This piece bridges the robot under its removable hood and carries the deck instruments. Coordinates in mm: x across, y forward from the wheelbase's middle, z above the road.

- It stands against guard lips with outer faces at x = ±305.5. Each lip has an open seat for an M6 stud at y -75, z 269. The nose cover slides on from the front over lips and legs, with its inside at x = ±308; its M6 cover screws pass at y -120 and 20, z 267.
- The hood's inside is at x = ±308 and z 488; it is held by M6 screws at x ±205, y -165 and 80.
- Turret: foot 130 across at (0, 42), four M6 on a 117 circle, gland 28 across its corners and plug 26 across below its middle.
- Hydrocarbon detector: M6 at (-150, 4) and (-150, 80), plug 26 across at (-105, 42), through a grommet of bore 27 for a hole of 32.
- Toxic gas detector in each flank: nose 35 across at y -5, z 376, M5 fixings 37 either side.
- The visor joins in front, on a seam from y 118, z 490 to y 59, z 246.

Load: 50 N on the hood plus 4 kg of instruments. Forty a year, outdoors.

The nose cover leaves 2.5 mm outside the guard lips, so the hoop is 2 mm sheet with 0.5 to spare for paint and sliding. It is 5052-H32, laser cut flat with every hole, then rolled at both shoulders and welded to the visor.

The top lies at z 488, so the hood rests straight on it and the payload does not hang on screws. Ten holes of 8.7 take M6 clinch nuts for hood, turret and detector, since 2 mm is too thin to tap.

A hole of 34 under the turret and one of 32 for the detector's lead let their 26 mm plugs through. The toxic gas detectors look out through holes of 36, with flush M5 studs beside them.

Each leg has one flush M6 stud that drops into the guard's seat, where a nut holds it when the covers are off. Cover screws pass through 8.5 holes, which leave room for welding errors. Two windows of 160 x 90 open the rear of the deck.

CAD program (FreeCAD, mm):

```python
"""Deck hoop. The black arch under the hood: it carries the deck's instruments and shows between hood and nose."""

import math

import FreeCAD as App
import Part
from FreeCAD import Vector

SKIN_T = 2
BODY_X = 310
SILL_Z = 246
DECK_Z = 490
SHOULDER_R = 80
WAIST_Y = -200  # behind this the flanks close in and the sill rises
DECK_FRONT_Y = 118
FRONT_SLOPE = 27
ARCH_PLAY = 0.5  # a side, for the coats and for hood and nose to slide over the arch
ARCH_X = BODY_X - 2 * SKIN_T - ARCH_PLAY  # inside of the arch's legs
ARCH_STUDS_Y = (-75, 105)
ARCH_STUD_Z = 269
TURRET_Y = 42
TURRET_PCD = 117
SADDLE_X = -150
SADDLE_SPAN = 76
DECK_SCREWS = [(x, y) for x in (-205, 205) for y in (-165, 80)]
DETECTOR_LEAD = (-105, TURRET_Y)
GROMMET_HOLE = 32
CHEEK_SCREWS_Y = (-120, 20, 150)
CHEEK_SCREW_Z = 267
STUD_D = 6
SNIFFER_AT = (-5, 376)  # y, z on the black flank
SNIFFER_NOSE_D = 35
CLINCH_HOLE = {4: 5.4, 5: 6.4, 6: 8.7}
FAR = 1000


def ring(pcd, count, start=0, at=(0, 0)):
    """The points of a bolt circle."""
    turns = [math.radians(start + 360 * k / count) for k in range(count)]
    return [(at[0] + pcd / 2 * math.cos(a), at[1] + pcd / 2 * math.sin(a)) for a in turns]


def mitre(y, slope, z):
    """Where the seam between the deck and one of its slopes crosses the height z."""
    return (y + (DECK_Z - z) * math.tan(math.radians(slope / 2)), z)


TURRET_SCREWS = ring(TURRET_PCD, 4, 0, (0, TURRET_Y))
SADDLE_SCREWS = [(SADDLE_X, TURRET_Y + s * SADDLE_SPAN / 2) for s in (-1, 1)]
SNIFFER_SCREWS = [(-37, 0), (37, 0)]


def shifted(points, x, y):
    return [(u + x, v + y) for u, v in points]


def deck_holes(points, d):
    """Round cutters through the top sheet."""
    return [Part.makeCylinder(d / 2, SKIN_T, Vector(x, y, top_z)) for x, y in points]


def pierce(points, d):
    """Round cutters through both legs, at points (y, z)."""
    return [Part.makeCylinder(d / 2, 2 * FAR, Vector(-FAR, y, z), Vector(1, 0, 0)) for y, z in points]


back_y = WAIST_Y + 6
top_z = DECK_Z - 2 * SKIN_T  # underside of the top sheet
inner_r = SHOULDER_R - SKIN_T
outer_r = inner_r + SKIN_T
bend_x = ARCH_X - inner_r
bend_z = top_z - inner_r
sill_front = mitre(DECK_FRONT_Y, -FRONT_SLOPE, SILL_Z)
bend_front = mitre(DECK_FRONT_Y, -FRONT_SLOPE, bend_z)
top_front = mitre(DECK_FRONT_Y, -FRONT_SLOPE, top_z)

# leg
corners = [(back_y, SILL_Z), sill_front, bend_front, (back_y, bend_z)]
leg_points = [Vector(ARCH_X, y, z) for y, z in corners]
leg = Part.Face(Part.makePolygon(leg_points + leg_points[:1])).extrude(Vector(SKIN_T, 0, 0))


# shoulder
def bend_point(r, angle):
    a = math.radians(angle)
    return Vector(bend_x + r * math.cos(a), back_y, bend_z + r * math.sin(a))


section = Part.Wire([
    Part.Arc(bend_point(inner_r, 0), bend_point(inner_r, 45), bend_point(inner_r, 90)).toShape(),
    Part.LineSegment(bend_point(inner_r, 90), bend_point(outer_r, 90)).toShape(),
    Part.Arc(bend_point(outer_r, 90), bend_point(outer_r, 45), bend_point(outer_r, 0)).toShape(),
    Part.LineSegment(bend_point(outer_r, 0), bend_point(inner_r, 0)).toShape(),
])
shoulder = Part.Face(section).extrude(Vector(0, DECK_FRONT_Y + 50 - back_y, 0))


# the shoulder's front edge stays square to the sheet all round the bend
def front_curve(r):
    centre = Vector(bend_x, bend_front[0], bend_z)
    rise = top_front[0] - bend_front[0]
    ellipse = Part.Ellipse(centre + Vector(0, rise, r), centre + Vector(r, 0, 0), centre)
    return ellipse.toShape(math.radians(-5), math.radians(95))


front = Part.makeRuledSurface(front_curve(inner_r - 8), front_curve(outer_r + 8))
shoulder = shoulder.cut(front.extrude(Vector(0, 200, 0)))

# top sheet
top = Part.makeBox(2 * bend_x, top_front[0] - back_y, SKIN_T, Vector(-bend_x, back_y, top_z))

sides = [leg, shoulder]
sides += [s.mirror(Vector(0, 0, 0), Vector(1, 0, 0)) for s in sides]
part = top.multiFuse(sides).removeSplitter()

cutters = deck_holes(DECK_SCREWS + TURRET_SCREWS + SADDLE_SCREWS, CLINCH_HOLE[6])
cutters += deck_holes([(0, TURRET_Y)], 34)  # way for the turret's gland and plug
cutters += deck_holes([DETECTOR_LEAD], GROMMET_HOLE)  # way for the gas detector's plug
for x, y in [(-95, -120), (95, -120)]:
    window = Part.makeBox(160, 90, SKIN_T, Vector(x - 80, y - 45, top_z))
    uprights = [e for e in window.Edges if e.BoundBox.XLength < 0.01 and e.BoundBox.YLength < 0.01]
    cutters.append(window.makeFillet(20, uprights))
cutters += pierce([(y, CHEEK_SCREW_Z) for y in CHEEK_SCREWS_Y[:2]], 8.5)
cutters += pierce([(ARCH_STUDS_Y[0], ARCH_STUD_Z)], STUD_D)  # flush studs
cutters += pierce([SNIFFER_AT], SNIFFER_NOSE_D + 1)  # the toxic gas detectors' sensors lie flush in the outside air
cutters += pierce(shifted(SNIFFER_SCREWS, *SNIFFER_AT), 5)  # flush studs

result = part.cut(cutters)
Part.show(result)
```
